- What a child's finger pushes to turn a toy on and off, from underneath
- Datum: underside of the circuit board; depths are downward, mm
- Slide switch under the board: body 8.6 x 3.7, 3.5 deep; its square handle is 1.5 across, ends at 6.5, and moves 2 in all
- Toy's outer shell: wall from about 5.9 to 7.1, with a slot 6.9 long in the direction of travel and 4.3 wide at the inner face, a little wider outside
- The knob comes with the board, from inside, and must not be pulled out through the slot
- Finger force about 2 N
- One per toy, 200,000 a year

The switch's own handle ends inside the shell's wall, so the knob has to lengthen it. It is a small ABS moulding, pressed on: its square socket is 1.44 mm across on a 1.5 mm handle and 2.9 mm deep, which grips without glue.

The stem is 4 x 3.4 mm. With 2 mm of travel it keeps about 0.5 mm from the slot all round, so the switch's own stops end the stroke and not the shell. It reaches 8.2 mm below the board, about 1 mm proud of the shell. Three grooves across its end give the finger a hold.

Inside the shell a flange of 8.8 x 4.8 mm, 1 mm thick, is wider than the slot and keeps the knob in. It also covers nearly the whole slot at both ends of the travel. Its top lies 0.1 mm under the switch body, so it doesn't rub there.

CAD program (build123d, mm):

```python
"""Switch knob. Pressed on the switch's handle, and kept in by its flange; z = 0 is the underside of the board."""

import math
from build123d import *

DRAFT = 1
SEAM = 0.1  # gap between the switch's body and the flange
BOARD_Z = 10.2
SWITCH_BODY = (8.6, 3.7, 3.5)
HANDLE = 1.5
HANDLE_LONG = 3
KNOB = (4, 3.4, 2)
KNOB_FLANGE = (8.8, 4.8, 1)


def outline(points, z, grow):
    """A closed wire at height z, grown outward. Curves run through the points that have a third value."""
    first = next(k for k, p in enumerate(points) if len(p) == 2)
    points = points[first:] + points[:first]
    corners = [Vector(p[0], p[1], z) for p in points]
    turn = math.copysign(1, sum(a.cross(b).Z for a, b in zip(corners, corners[1:] + corners[:1])))
    normals = [(b - a).cross(Vector(0, 0, turn)).normalized() for a, b in zip(corners, corners[1:] + corners[:1])]
    corners = [c + (normals[k - 1] + normals[k]) * (grow / (1 + normals[k - 1].dot(normals[k]))) for k, c in enumerate(corners)]
    sharp = [k for k, p in enumerate(points) if len(p) == 2] + [len(points)]
    runs = [(corners + corners[:1])[a:b + 1] for a, b in zip(sharp, sharp[1:])]
    return Wire([Edge.make_line(*run) if len(run) == 2 else Edge.make_spline(run) for run in runs])


def prism(points, z0, z1, grow=0.0, draft=DRAFT, at=None):
    """An outline drawn from z0 to z1; it has its size at z = at (z0 if not given) and narrows toward z1."""
    slope = math.tan(math.radians(draft)) * math.copysign(1, z1 - z0)
    return Solid.make_loft([outline(points, z, grow - slope * (z - (z0 if at is None else at))) for z in (z0, z1)], ruled=True)


def across(points, x0=-40, x1=40, **words):
    """An outline in y and z, drawn along x."""
    return prism(points, x0, x1, **{"draft": 0, **words}).moved(Location(Plane.YZ))


def oblong(x0, x1, y0, y1):
    return [(x0, y0), (x1, y0), (x1, y1), (x0, y1)]


top, (long, wide, bottom) = -SWITCH_BODY[2] - SEAM, KNOB
with BuildPart() as part:
    with BuildSketch(Plane.XY.offset(top)):
        RectangleRounded(*KNOB_FLANGE[:2], 0.5)
    extrude(amount=-KNOB_FLANGE[2], taper=DRAFT)
    with BuildSketch(Plane.XY.offset(top - KNOB_FLANGE[2])):
        RectangleRounded(long, wide, 0.4)
    extrude(amount=bottom - BOARD_Z - top + KNOB_FLANGE[2], taper=DRAFT)
    # Grooves for the finger, and the socket
    add([across([(x - 0.4, 0), (x + 0.4, 0), (x, 0.4)], -wide, wide).moved(Pos(0, 0, bottom - BOARD_Z) * Rot(0, 0, 90)) for x in (-1, 0, 1)], mode=Mode.SUBTRACT)
    add(prism(oblong(-HANDLE / 2, HANDLE / 2, -HANDLE / 2, HANDLE / 2), top + 1, top - HANDLE_LONG + 0.1, grow=-0.03, draft=0), mode=Mode.SUBTRACT)

result = part.part
```
